This shaft carries a servo motor's rotor and drives the machine directly, at up to 6,000 rpm and 18.3 N m, with up to 990 N across the middle of its end. From the mounting face rearward it offers a 19 k6 end, 40 forward, with an M6 centre to DIN 332 D; a 25 mm bearing from 11.5 to 26.5 with a 25 × 1.2 circlip in front; rotor iron and end plates of 26 bore from 40.5 to 121.5, pressed on from the rear, the iron with a tab 3.9 wide reaching in to radius 11.6; a 17 mm bearing from 146 to 158; and at 166 an encoder's 1:3 taper, 9 wide at the mouth, with an M4 screw. The front bearing and its circlip come on from the front, the rest from the rear, and 10,000 shafts are needed a year.

Everything is pushed on from one end or the other, so the diameters fall both ways from a 31 mm collar. The front bearing stops on one side of it, the rotor on the other. C45 is strong enough: at the weakest section, the 18.4 mm relief groove, 990 N × 20 mm gives 32 MPa of bending.

The shaft is drilled at both ends and turned against the tailstock, and its seats are ground between centres. The relief groove lets the wheel run out at the shoulder and has a 0.8 mm radius against fatigue.

The rotor's seat is 0.04 mm oversize for the press fit. A keyway 4 mm wide clocks the iron's tab. Its floor lies at 11.3 mm radius and the shaft behind is only 22 mm thick, so the keyway runs out to the rear and the iron slides straight in. The rear end has the encoder's taper as a socket, with an M4 thread beneath.

The part in build123d (millimetres):

```python
"""Shaft."""

import math
from build123d import *

FRONT_BORE = 25
FRONT_W = 15
FRONT_Y = 11.5
REAR_BORE = 17
REAR_W = 12
REAR_Y = 146
SHAFT_GROOVE_D = 23.9
SHAFT_GROOVE_W = 1.3
END_D, END_L, LAND_D = 19, 40, 24.8
RELIEF_R, RELIEF_DEPTH, RELIEF_L = 0.8, 0.3, 2.5    # at the shoulder: DIN 509 E 0.8 x 0.3
CENTRE_CONE_D, CENTRE_BORE_D, CENTRE_BORE_L, CENTRE_THREAD, CENTRE_DRILL = 9.6, 6.4, 5, 16, 21
COLLAR_D, CORE_SEAT_D, TAIL_D, STUB_D, SHAFT_END_Y = 31, 26, 22, 15, 166
PRESS = 0.04
K_FIT = 0.01
KEY_W = 4
KEY_FLOOR = 11.3
TAPER_D, TAPER_L, TAPER_THREAD, TAPER_DRILL = 9, 8, 17, 20     # 1:3 seat of the encoder
IRON_Y = 43
IRON_L = 76
PLATE_T = 2.5
DOWN = (Align.CENTER, Align.CENTER, Align.MAX)


def tan(angle):
    return math.tan(math.radians(angle))


def half_section(*points):
    """A section to revolve about z, from (radius, z) or (radius, z, corner radius)."""
    with BuildSketch(Plane.XZ) as section:
        Polygon(*[p[:2] for p in points], align=None)
        for r, z, corner in (p for p in points if len(p) == 3):
            fillet(section.vertices().sort_by_distance((r, z, 0))[0], corner)
    return section.sketch


def tapped_hole(d, pitch, thread, drill):
    """A tapped hole that runs down from z = 0, with its tap drill's point."""
    core = (d - pitch) / 2
    with BuildPart() as hole:
        revolve(half_section((0, 0), (d / 2, 0), (d / 2, -thread), (core, -thread), (core, -drill), (0, -drill - core * tan(20))), Axis.Z)
    return hole.part


def shaft_steps():
    """Diameter and rear end of each step of the shaft, from its tip."""
    return [(END_D + K_FIT, 0), (LAND_D, FRONT_Y - SHAFT_GROOVE_W), (SHAFT_GROOVE_D, FRONT_Y), (FRONT_BORE + K_FIT, FRONT_Y + FRONT_W),
            (COLLAR_D, IRON_Y - PLATE_T), (CORE_SEAT_D + PRESS, IRON_Y + IRON_L + PLATE_T + 2), (TAIL_D, REAR_Y),
            (REAR_BORE + K_FIT, REAR_Y + REAR_W), (STUB_D, SHAFT_END_Y)]


def relief_profile():
    """The relief groove, from its 15 degree ramp to the shoulder."""
    r = (END_D + K_FIT) / 2
    return [(r, -RELIEF_L), (r - RELIEF_DEPTH, RELIEF_DEPTH / tan(15) - RELIEF_L), (r - RELIEF_DEPTH, 0, RELIEF_R), (r + 1, 0)]


outline, start = [], -END_L
for d, end in shaft_steps():
    outline += [(d / 2, start), (d / 2, end)]
    start = end
tip = -END_L
with BuildPart() as shaft:
    revolve(half_section((0, tip), *outline, (0, SHAFT_END_Y)), Axis.Z)
    for k, size in ((0, 0.5), (2, 0.3), (11, 0.5), (13, 0.3), (15, 0.3), (17, 0.5)):      # lead-ins
        r, z = outline[k]
        chamfer([e for e in shaft.edges().filter_by(GeomType.CIRCLE) if abs(e.radius - r) + abs(e.arc_center.Z - z) < 1e-3], size)
    revolve(half_section(*relief_profile(), (LAND_D / 2, -RELIEF_L)), Axis.Z, mode=Mode.SUBTRACT)
    cone = (CENTRE_CONE_D - CENTRE_BORE_D) / 2 / tan(30)
    revolve(half_section((0, tip), (CENTRE_CONE_D / 2, tip), (CENTRE_BORE_D / 2, tip + cone), (CENTRE_BORE_D / 2, tip + CENTRE_BORE_L), (0, tip + CENTRE_BORE_L + 1.2)), Axis.Z, mode=Mode.SUBTRACT)
    with Locations(Plane.YX.offset(END_L)):
        add(tapped_hole(6, 1, CENTRE_THREAD, CENTRE_DRILL), mode=Mode.SUBTRACT)
    with BuildSketch(Plane.YZ.offset(KEY_FLOOR)):
        SlotCenterPoint((0, IRON_Y + IRON_L), (0, IRON_Y), KEY_W)      # runs out at the rear step
    extrude(amount=KEY_W, mode=Mode.SUBTRACT)
    with Locations((0, 0, SHAFT_END_Y)):
        Cone(TAPER_D / 2 - TAPER_L / 6, TAPER_D / 2, TAPER_L, align=DOWN, mode=Mode.SUBTRACT)
        add(tapped_hole(4, 0.7, TAPER_THREAD, TAPER_DRILL), mode=Mode.SUBTRACT)

result = shaft.part
```
